A flat cover of 3 mm steel, 240 x 141 mm with 6 mm corners, closes a cast box of robot wiring. Make the seal between them. The box's rim is 6 mm wide and milled flat, with a boss inside it at each of six M4 screws: four on a 222 x 122 mm rectangle, and one at the middle of each long side. Fittings on the cover reach through into the box, up to 102 mm either side of the centre and 53 mm above and below it. The hall is dry and full of cardboard dust, with some oil from the presses. The cover is opened for repairs and the seal should survive that. 300 a year.

Both faces are flat and the pressure is nil, so a flat gasket is enough and needs no groove in the casting. NBR stands the press oil and springs back when the cover is opened.

The sheet is 1.5 mm thick and is squeezed to 1.25 at the screws, about 17 %. Solid NBR is too stiff for that along the whole rim. At a modulus of 4 MPa it pushes back with some 4 N per mm of the 6 mm rim, and between screws 122 mm apart that would bow the 18 mm strip of cover outside the fittings by about 1.4 mm, reckoned as a simple beam, against a squeeze of 0.25. So the sheet is soft closed-cell NBR sponge, 1.5 mm thick, of a grade that gives 17 % at no more than 0.05 MPa. It pushes with 0.3 N per mm, the cover bows about 0.1 mm, and the seal stays squeezed all round. Nothing but the sponge stops the screws, and tightened hard they would crush it for good. So at every closing each is turned only just over a third of a turn after the cover touches the sponge, which is 0.25 mm at the M4 pitch of 0.7, and fresh threadlocker keeps it there. The outside follows the cover.

The window is 208 x 108 mm with 8 mm corners. It clears the fittings by 1 to 2 mm, and it leaves a band about 16 mm wide. That is more than the rim needs, but it keeps at least 4.75 mm of rubber between the 4.5 mm screw holes and the window, so the gasket stays in one piece when it is handled. A steel-rule die cuts outline, window and holes in one stroke.

The model, in CadQuery:

```python
"""Box gasket."""

import cadquery as cq

CLEAR = {3: 3.4, 4: 4.5, 5: 5.5, 6: 6.6, 8: 9, 10: 11, 12: 13.5, 16: 18}  # ISO 273


def corners(w, h, about=(0, 0)):
    return [(about[0] + i * w / 2, about[1] + j * h / 2) for i, j in ((1, 1), (-1, 1), (-1, -1), (1, -1))]


BOX_WIDTH = 240
BOX_BOTTOM = 13
BOX_TOP = 153
BOX_HEIGHT = BOX_TOP - BOX_BOTTOM
PANEL_SIZE = (BOX_WIDTH, BOX_HEIGHT + 1, 6)
GASKET = 1.5  # soft closed-cell NBR sponge, squeezed to 1.25 at the screws; solid NBR would bow the cover
GASKET_WINDOW = (BOX_WIDTH - 32, BOX_HEIGHT - 32, 8)
PLATE_SCREWS = corners(222, 122) + [(0, 61), (0, -61)]


def rounded_plate(w, h, r):
    return cq.Workplane("XY").rect(w, h).extrude(GASKET).edges("|Z").fillet(r)


gasket = (
    rounded_plate(*PANEL_SIZE)
    .cut(rounded_plate(*GASKET_WINDOW))
    .cut(cq.Workplane("XY").pushPoints(PLATE_SCREWS).circle(CLEAR[4] / 2).extrude(GASKET))
)

result = gasket
```
